Background: above a robot's shoulder bar stand its neck and head. Two equal supports, one on each side, carry both from the steel seat under the bar. Datum: the bar's centre; positive means backward or up.
- Bar: 48.3 mm, slid in endwise past both supports without touching them.
- Seat: 6 mm steel, top at -32, from -46 to 42 fore and aft. Its side edges meet the supports' inner faces, 38 mm from the middle.
- Neck collar: a tube of 100 mm outside and 96 inside, axis at +8. It stands loose on the supports at height 46.
- Head plate: a steel disc of 95.5 mm, axis at +8, underside at 101, inside the collar.
- A push on the head, at height 247: up to 100 N fore and aft or 60 N sideways, beyond which the robot itself tips.
- 400 a year.

All the joints lie in one plane on each side, so a flat plate will do: 3 mm S235, laser-cut and welded to seat and head plate. The outline does the work that separate brackets would do.

The lower part reaches to -44, past the seat's edge, which leaves room for a weld above and below. A 51.3 mm hole clears the bar by 1.5 mm all round.

At height 46 the plate steps in. The collar's wall crosses it about 29 mm before and behind the neck's axis, and rests on both shoulders. Between them a tongue 24 mm wide rises inside the collar to the head plate at 101.

The 100 N push acts 201 mm above the step. Two tongues take 100 × 201/(2 × 3 × 24²/6) = 35 MPa. The 60 N sideways push is worse, for it bends the plates across their 3 mm. Seat and head plate hold them square at -32 and 101, so each bends in an S over 133 mm and takes 30 × (133/2)/(24 × 3²/6) = 55 MPa at the tongue's top. The pull in one plate and the thrust in the other, 79 mm apart, add 60 × 212.5/79/(3 × 24) = 2 MPa. S235 yields at 235 MPa, so 3 mm is ample.

CAD program (build123d, mm):

```python
"""Cheek. Drawn about the shoulder bar, which passes through it. The neck collar stands on its step."""

from build123d import *

NECK_Y = 118
HEAD_Z = 1055
HEAD_FLAT = 138
NECK_TOP = HEAD_Z - HEAD_FLAT
SHOULDER_Y = 110
SHOULDER_Z = 808
BAR_D = 48.3
CHEEK_T = 3
NECK_PLATE_T = 8
COLLAR_Z = SHOULDER_Z + 46

top, step, neck = NECK_TOP - NECK_PLATE_T - SHOULDER_Z, COLLAR_Z - SHOULDER_Z, NECK_Y - SHOULDER_Y
with BuildPart() as cheek:
    with BuildSketch():
        Polygon((-34, -44), (34, -44), (neck + 36, 30), (neck + 36, step), (neck + 12, step), (neck + 12, top), (neck - 12, top), (neck - 12, step), (-34, step), align=None)
        Circle(BAR_D / 2 + 1.5, mode=Mode.SUBTRACT)
    extrude(amount=CHEEK_T)

result = cheek.part
```
